Landing loads at the drone's front go through two legs; this is the port one. Datum: x to port from the centreline, y aft from the nose, z up from the ground, mm. Sixty a year.

Inside the body a 6 mm tie plate joins both legs. Its underside is at z = 227 and it ends at x = 61. Two M5 screws come down through it at x = 17 and 43, y = 343, and reach 5 below it. The starboard leg needs the space beyond x = 0.

The leg slides in from outside through a window in the belly, 27 x 69, centred at x = 85, y = 342 and turned 20°. The foot should stand near x = 315, y = 263, on a 3 mm bonded rubber pad.

A foot bears 109 N at rest and 328 N in a 3 g landing, when the leg should give and spring back. Wet grass and stones are normal.

The leg is to act as a spring, so it is one flat leaf of high-strength plate without joints: 5 mm 7075-T6, laser cut and bent twice. It is 56 wide at the body, where the moment is largest, and tapers to 28 at the foot.

At the tie plate's edge the lever is 254 mm: 328 x 254 / 233 mm3 = 357 MPa. The 80 mm of forward rake twists the leaf and adds about 59 MPa of shear, some 370 together against a yield of 475. The leg spreads as it gives, which raises this further, so a drop test is needed.

Both bends are 50° with a 40 mm inside radius. In this hard temper a tight bend would crack; here the outer fibre stretches 5.9%. The bend lines should cross the rolling direction.

The tab starts at x = 6 and has two tapped M5 holes, so no nuts are needed under it. The toe is rounded.

The model, in CadQuery:

```python
"""Leg port."""

import math
import cadquery as cq

VENTRAL_HEEL = (1795, 3)
LEG, LEG_RADIUS, LEG_ANGLE = 5, 40, 50  # wide bends across the plate's grain, since the hard temper is bent cold
LEG_TOP, LEG_TAB, LEG_FOOT, LEG_TOE = 227, (6, 83), 17, 11
LEG_Y, LEG_WIDTHS = (343, 263), (56, 28)  # at the belly and at the foot
LEG_SCREWS = (17, 43)
PAD = VENTRAL_HEEL[1]
LEG_LEAF = (LEG_TOP - LEG - PAD - (2 * LEG_RADIUS + LEG) * (1 - math.cos(math.radians(LEG_ANGLE)))) / math.sin(math.radians(LEG_ANGLE))


def bend(start, centre, angle):
    """The station after a turn about the y direction, centred at a height above the upper face."""
    return start * cq.Location((0, 0, centre), (0, angle, 0)) * cq.Location((0, 0, -centre))


def leg_stations():
    """The leg's upper face at the start and end of each bend; x runs down the leg."""
    knee = cq.Location((LEG_TAB[1], LEG_Y[0], LEG_TOP))
    leaf = bend(knee, -LEG - LEG_RADIUS, LEG_ANGLE)
    ankle = leaf * cq.Location((LEG_LEAF, LEG_Y[1] - LEG_Y[0], 0))
    return knee, leaf, ankle, bend(ankle, LEG_RADIUS, -LEG_ANGLE)


knee, leaf, ankle, foot = leg_stations()
rake, (wide, narrow) = LEG_Y[1] - LEG_Y[0], LEG_WIDTHS
tab_length = LEG_TAB[1] - LEG_TAB[0]

leg = (
    cq.Workplane(cq.Plane(knee))
    .moveTo(-tab_length / 2, 0)
    .rect(tab_length, wide)
    .pushPoints([(x - LEG_TAB[1], 0) for x in LEG_SCREWS])
    .circle(2.5)
    .extrude(-LEG)
)
leaf_plate = (
    cq.Workplane(cq.Plane(leaf))
    .polyline([(0, -wide / 2), (LEG_LEAF, rake - narrow / 2), (LEG_LEAF, rake + narrow / 2), (0, wide / 2)])
    .close()
    .extrude(-LEG)
)
foot_plate = (
    cq.Workplane(cq.Plane(foot))
    .moveTo(LEG_FOOT / 2, 0)
    .rect(LEG_FOOT, LEG_WIDTHS[1])
    .extrude(-LEG)
    .edges("|Z and >X")
    .fillet(LEG_TOE)
)

for start, width, centre, way in ((knee, wide, -LEG - LEG_RADIUS, 1), (ankle, narrow, LEG_RADIUS, -1)):
    curve = (
        cq.Workplane(cq.Plane(start * cq.Location(cq.Plane.named("YZ"))))
        .moveTo(0, -LEG / 2)
        .rect(width, LEG)
        .revolve(LEG_ANGLE, (0, centre, 0), (way, centre, 0))
    )
    leg = leg.union(curve).union(leaf_plate if start is knee else foot_plate)

result = leg
```
